Four panel sockets at the rear of a welding positioner need a mount that stays on the machine when the cover comes off. The cover leaves an opening 122 mm wide and 99 mm high, measured up from the upright's face. The face that the sockets' flanges sit on should lie flush with the cover, 26 mm from a pair of M6 threads in the upright that are 94 mm apart. From the middle of that pair, with plus downward, and from the upright's face, to the right as seen from behind the machine, the sockets sit at: motor power −30/73 mm, weld return +29/73, encoder +29/32, limit switches −30/32. Their rear barrels measure 28.6, 34, 25.4 and 19.1 mm. Their square flanges take M3 screws at 29.4, 35, 27 and 23 mm spacing. A tugged weld cable may pull with 200 N. Yearly need: 200.

An angle does this with one bend: a standing leg for the sockets and a 40 mm foot on the upright. It is laser-cut from S235 and zinc-plated.

I choose 4 mm sheet for two reasons. It takes M3 threads directly, so nobody has to hold sixteen nuts behind the panel. It is also strong enough. A 200 N pull at 73 mm gives 14.6 N m at the bend, and over 120 mm of width that is about 46 MPa.

The panel is 120 mm wide and 98 mm high, which leaves 1 mm to the cover's opening. Each socket hole is 1.4 mm larger than its barrel, so the four M3 screws locate the socket. The foot's 6.6 mm holes lie 26 mm from the outer face, clear of the bend's 4 mm inside radius.

The model, in CadQuery:

```python
"""Idler socket panel."""

import cadquery as cq

CLEARANCE = {3: 3.4, 4: 4.5, 5: 5.5, 6: 6.6, 8: 9, 10: 11}
BRACKET_T, BRACKET_R, BRACKET_FOOT, BRACKET_SCREW_AT = 4, 4, 40, 26
# MS3102 shell sizes 20, 18 and 14S; shell is the rear barrel
POWER_SOCKET = dict(shell=28.6, flange=38, span=29.4)
ENCODER_SOCKET = dict(shell=25.4, flange=35, span=27)
LIMIT_SOCKET = dict(shell=19.1, flange=30, span=23)
WELD_SOCKET = dict(shell=34, flange=44, span=35)
SOCKET_PLAY = 1.4
IDLER_PANEL = dict(
    y=-285,
    width=120,
    height=98,
    span=94,
    # sockets: kind, distance up the upright from the middle (the part's -X), Z
    sockets=[(POWER_SOCKET, 30, 73), (ENCODER_SOCKET, -29, 32), (LIMIT_SOCKET, 30, 32), (WELD_SOCKET, -29, 73)],
)


def square_of(span, centre=(0, 0)):
    return [(centre[0] + a * span / 2, centre[1] + b * span / 2) for a in (-1, 1) for b in (-1, 1)]


def bent_section(height, thickness, radius):
    """Bent sheet, standing on its foot."""
    bend = radius + thickness
    return (
        cq.Workplane("YZ")
        .moveTo(0, height)
        .lineTo(0, bend)
        .tangentArcPoint((bend, 0), relative=False)
        .lineTo(BRACKET_FOOT, 0)
        .lineTo(BRACKET_FOOT, thickness)
        .lineTo(bend, thickness)
        .tangentArcPoint((thickness, bend), relative=False)
        .lineTo(thickness, height)
        .close()
    )


def make_bracket(width, height, span, holes, tapped=()):
    """An angle with its foot on z = 0, toward +Y; holes in its standing leg are (diameter, X, Z)."""
    part = bent_section(height, BRACKET_T, BRACKET_R).extrude(width / 2, both=True)
    part = part.cut(
        cq.Workplane("XY")
        .pushPoints([(-span / 2, BRACKET_SCREW_AT), (span / 2, BRACKET_SCREW_AT)])
        .circle(CLEARANCE[6] / 2)
        .extrude(BRACKET_T)
    )
    for diameter, x, z in [*holes, *tapped]:
        part = part.cut(cq.Workplane("XZ").center(x, z).circle(diameter / 2).extrude(-BRACKET_T))
    return part


def panel_holes(panel, rear):
    """The holes for the sockets' shells, and the M3 threads for their flanges."""
    shells = [(kind["shell"] + SOCKET_PLAY, rear * y, z) for kind, y, z in panel["sockets"]]
    threads = [(3, *spot) for kind, y, z in panel["sockets"] for spot in square_of(kind["span"], (rear * y, z))]
    return shells, threads


result = make_bracket(IDLER_PANEL["width"], IDLER_PANEL["height"], IDLER_PANEL["span"], *panel_holes(IDLER_PANEL, -1))
```
